A bench laboratory instrument has a curved door, held shut by a magnetic catch in its front panel. This piece carries the catch's steel strike at the door's free edge.

Positions are measured to the right and to the front of the vertical axis of the door's curve.

- Door skin: ABS, inside radius 300 mm, ending 22° forward of the line to the right.
- Strike: 12 mm wide, 44 mm high, centred 268 mm to the right. Its back lies in a plane 113.5 mm to the front, parallel to the panel.
- A flat ABS liner, 3 mm thick, rests its lower edge on the piece, 22 mm above the strike's centre. It comes in at 22.5° to the panel and ends 269 mm to the right, between 131 and 134 mm to the front.
- The catch pulls the strike straight back with 20 N.
- Room at 15 to 35 °C; surfaces are wiped with 70% ethanol.
- 150 a year.

The piece has to join a curved skin to a flat strike and also give the liner's corner a seat. A solid block does all three.

Its outer face is milled to the skin's 300 mm radius, so the glue film is even. That face is 27 mm round the curve and 44 mm high. The catch's 20 N, mostly shear, is then 20 / (27 x 44) = 0.017 MPa.

The back face is flat and about 17.7 mm wide, so the 12 mm strike is backed over its whole area. The height of 44 mm matches the strike and puts the top face exactly under the liner's edge. The block runs forward to 138 mm, nearly 4 mm past the liner's outer face, so the liner's end is fully carried.

ABS is chosen because skin and liner are ABS. The strike is steel, which a solvent cement for ABS does not hold, so all three joints are made with a two-part methacrylate adhesive, which bonds both. The resistance of the ABS and of the adhesive to repeated ethanol wiping has to be tested. At 150 a year the block is milled from plate in two set-ups; a mould would not pay.

The part in build123d (millimetres):

```python
"""Catch block.

The origin lies on the axis of the door's curve, 450 below the strike's centre.
x runs to the right, y to the back (so the front is negative) and z up.
"""

from build123d import *

FRONT = -110
TOP = 890
CATCH = (268, 450)
COVER_R = 305
COVER_T = 5


def row(count, pitch, middle=0):
    return [middle + (k - (count - 1) / 2) * pitch for k in range(count)]


def block(xs, ys, zs, mode=Mode.ADD):
    with Locations((sum(xs) / 2, sum(ys) / 2, sum(zs) / 2)):
        Box(xs[1] - xs[0], ys[1] - ys[0], zs[1] - zs[0], mode=mode)


def disc(d, z0, z1, at=((0, 0),), mode=Mode.ADD):
    with Locations(*[(x, y, (z0 + z1) / 2) for x, y in at]):
        Cylinder(d / 2, z1 - z0, mode=mode)


with BuildPart() as p:
    block((CATCH[0] - 8, COVER_R), (FRONT - 28, FRONT - 3.5), row(2, 44, CATCH[1]))
    disc(2 * (COVER_R - COVER_T), 0, TOP, mode=Mode.INTERSECT)

result = p.part
```
